- One sheet of a motor's stator: it carries the flux of an eight-pole rotor through twelve wound teeth, with 267 Hz at rated speed.
- The sheets fill the middle 12 mm of a 16 mm pack, which must leave the press as one piece.
- Rotor: 41 mm across, with 0.5 mm of air all round.
- End housings: 79.92 mm square, corners cut back to 26.8 mm from the centre lines for mounting bolts.
- Four M4 screws pass through on an 82 mm circle, at 58° from a tooth's centre line and every 90°.
- Each tooth gets 13 turns of 1.04 mm wire over a 0.8 mm liner. They are laid by a needle 2.1 mm thick that works from the bore.
- 480,000 a year.

At 267 Hz, 0.5 mm M400-50A keeps iron loss reasonable, and 480,000 sheets a year call for a progressive die.

The bore is 42 mm. The teeth are 6 mm wide with parallel sides, so their flux density stays even and each slot widens outward, where a second layer of wire fits. The slots end 34.6 mm out and leave 5.4 mm of iron behind them on the flat sides. Their mouths are 2.6 mm, which gives the needle 0.25 mm on each side.

Two half-sheared pegs, 2 mm across, press into 1.97 mm holes in the next sheet. Pegs and holes lie a quarter turn apart, so every sheet must be turned by 90°, and the strip's thickness error spreads round the pack. A single edge notch then shows on each side at every fourth sheet, which proves the turning at a glance. The screw holes are 4.5 mm.

CAD program (CadQuery, mm):

```python
"""Stator lamination."""

import math
import cadquery as cq

FRAME = 79.92
SCALLOP, SCALLOP_R = 26.8, 7.5  # corners cut back to clear the mounting bolts
TIE_CIRCLE, TIE_ANGLE = 82, 58
TIE_HOLE = 4.5
SHEET = 0.5
STACK_R = 3
NOTCH_W, NOTCH_DEEP = 2, 0.8  # one a sheet; each sheet lies a quarter turn on
TEETH = 12
TOOTH_PITCH = 360 / TEETH
BORE_D = 42
TOOTH_W, TIP_BACK, SLOT_BOTTOM, SLOT_MOUTH, SLOT_R = 6, 22.4, 34.6, 2.6, 0.5
LOBE_CIRCLE, LOBE_ANGLE = 80.6, 32  # interlocks: the pegs and their holes
LOCK_D, LOCK_H, LOCK_HOLE = 2, 0.25, 1.97  # each sheet's two pegs press into the next one's holes


def polar(r, angle):
    return (r * math.cos(math.radians(angle)), r * math.sin(math.radians(angle)))


def lean(height, angle):
    return height * math.tan(math.radians(angle))


TIES = [polar(TIE_CIRCLE / 2, TIE_ANGLE + 90 * k) for k in range(4)]
LOCKS, LOCK_HOLES = ([polar(LOBE_CIRCLE / 2, LOBE_ANGLE + 90 * k) for k in quarters] for quarters in ((0, 2), (1, 3)))


def body(corner_r):
    return (
        cq.Workplane("XY")
        .rect(FRAME, 2 * SCALLOP)
        .extrude(SHEET)
        .union(cq.Workplane("XY").rect(2 * SCALLOP, FRAME).extrude(SHEET))
        .edges("|Z")
        .filter(lambda e: max(abs(e.Center().x), abs(e.Center().y)) > FRAME / 2 - 0.01)
        .fillet(corner_r)
        .edges("|Z")
        .filter(lambda e: max(abs(e.Center().x), abs(e.Center().y)) < SCALLOP + 0.01)
        .fillet(SCALLOP_R)
    )


def slot():
    """The slot that lies about +x, between two parallel-sided teeth, with its mouth into the bore."""
    half = TOOTH_PITCH / 2
    c, s = polar(1, half)
    side = TOOTH_W / 2
    lip = lean(TIP_BACK, half) - SLOT_MOUTH / 2 / c
    flank = [(u * c + t * s, t * c - u * s) for u, t in ((TIP_BACK, lip), (TIP_BACK, side), (SLOT_BOTTOM, side))]
    lower = [(BORE_D / 2 - 1.5, -SLOT_MOUTH / 2), *flank]
    return (
        cq.Workplane("XY")
        .polyline([*lower, (SLOT_BOTTOM / c, 0), *((x, -y) for x, y in reversed(lower))])
        .close()
        .extrude(SHEET)
        .edges("|Z")
        .filter(lambda e: e.Center().x > BORE_D / 2 and abs(abs(e.Center().y) - SLOT_MOUTH / 2) > 0.01)
        .fillet(SLOT_R)
    )


sheet = (
    body(STACK_R)
    .cut(cq.Workplane("XY").center(FRAME / 2, 0).rect(2 * NOTCH_DEEP, NOTCH_W).extrude(SHEET))
    .cut(cq.Workplane("XY").circle(BORE_D / 2).extrude(SHEET))
)

tooth_slot = slot()
for k in range(TEETH):
    sheet = sheet.cut(tooth_slot.rotate((0, 0, 0), (0, 0, 1), TOOTH_PITCH * (k + 0.5)))

result = (
    sheet
    .cut(cq.Workplane("XY").pushPoints(TIES).circle(TIE_HOLE / 2).extrude(SHEET))
    .cut(cq.Workplane("XY").pushPoints(LOCK_HOLES).circle(LOCK_HOLE / 2).extrude(SHEET))
    .cut(cq.Workplane("XY").pushPoints(LOCKS).circle(LOCK_D / 2).extrude(LOCK_H))
    .union(cq.Workplane("XY").workplane(offset=SHEET).pushPoints(LOCKS).circle(LOCK_D / 2).extrude(LOCK_H))
)
```
